Job: a toothed wheel that stands still at the centre of a grain bin while a beam circles it once an hour. The chain that wraps it moves trolleys along the beam, and a sensor on the beam reads the wheel to prove that the beam is moving.

- Chain: ANSI 40, 12.7 mm pitch, 7.9 mm rollers. It must pay out 610 mm a turn.
- Chain pull: 450 N at work, 1.1 kN at most.
- Hub: a 50 mm seat under a 60 mm shoulder, permanently joined to the wheel.
- Sensor: inductive, 12 mm across, facing the wheel 2 mm away at 62 mm from the axis.
- The drives are cut after 45 minutes without a signal change, so several changes are needed in that time.
- Dust and damp.
- 150 wheels a year.

610 mm a turn at 12.7 mm pitch means 48 teeth, about 202 mm over the tips.

The chain passes the teeth at only 610 mm an hour, so wear is slight and hardened teeth aren't needed. I laser-cut the wheel, teeth included, from 6 mm S355. That fits between the chain's inner plates and welds well to the hub. The bore is 50.3 mm, an easy fit on the seat, with the shoulder to square it.

Six 20 mm windows lie on the sensor's 62 mm radius. Each is wider than the 12 mm sensor, so the metal disappears fully from its view. One comes by every ten minutes, which gives four within the 45-minute limit. Between neighbouring windows 42 mm of plate remains, ample for 1.1 kN of chain pull.

The part in CadQuery (millimetres):

```python
"""Centre sprocket."""

import math
import cadquery as cq

PITCH = 12.7
ROLLER_D = 7.9
CENTRE_TEETH = 48
CENTRE_T = 6
HUB_SEAT = 50
WINDOWS = 6
WINDOW_D = 20
WINDOW_R = 62
sin = lambda degrees: math.sin(math.radians(degrees))
cos = lambda degrees: math.cos(math.radians(degrees))
pitch_radius = lambda teeth: PITCH / 2 / sin(180 / teeth)


def turn(point, degrees):
    """The point turned about the sprocket's axis."""
    x, y = point
    return (x * cos(degrees) - y * sin(degrees), x * sin(degrees) + y * cos(degrees))


def sprocket_outline(teeth):
    """ANSI 40 teeth: roller seats, flanks struck from the neighbouring seats, and a land at the tip."""
    r, seat, half = pitch_radius(teeth), ROLLER_D / 2 + 0.15, 180 / teeth
    far = turn((r, 0), 2 * half)
    reach = PITCH - seat
    flank = [(far[0] + reach * cos(half - 90 + a), far[1] + reach * sin(half - 90 + a)) for a in (0, 14, 28)]
    mirrored = [(x, -y) for x, y in flank]
    outline = cq.Workplane("XY").moveTo(*mirrored[2])
    for k in range(teeth):
        angle = 2 * half * k
        outline = (
            outline
            .threePointArc(turn(mirrored[1], angle), turn(mirrored[0], angle))
            .threePointArc(turn((r - seat, 0), angle), turn(flank[0], angle))
            .threePointArc(turn(flank[1], angle), turn(flank[2], angle))
            .lineTo(*turn(mirrored[2], angle + 2 * half))
        )
    return outline.close()


result = (
    sprocket_outline(CENTRE_TEETH)
    .moveTo(0, 0)
    .circle(HUB_SEAT / 2 + 0.15)
    .polarArray(WINDOW_R, 0, 360, WINDOWS)
    .circle(WINDOW_D / 2)  # the sweep sensor counts these
    .extrude(CENTRE_T / 2, both=True)
)
```
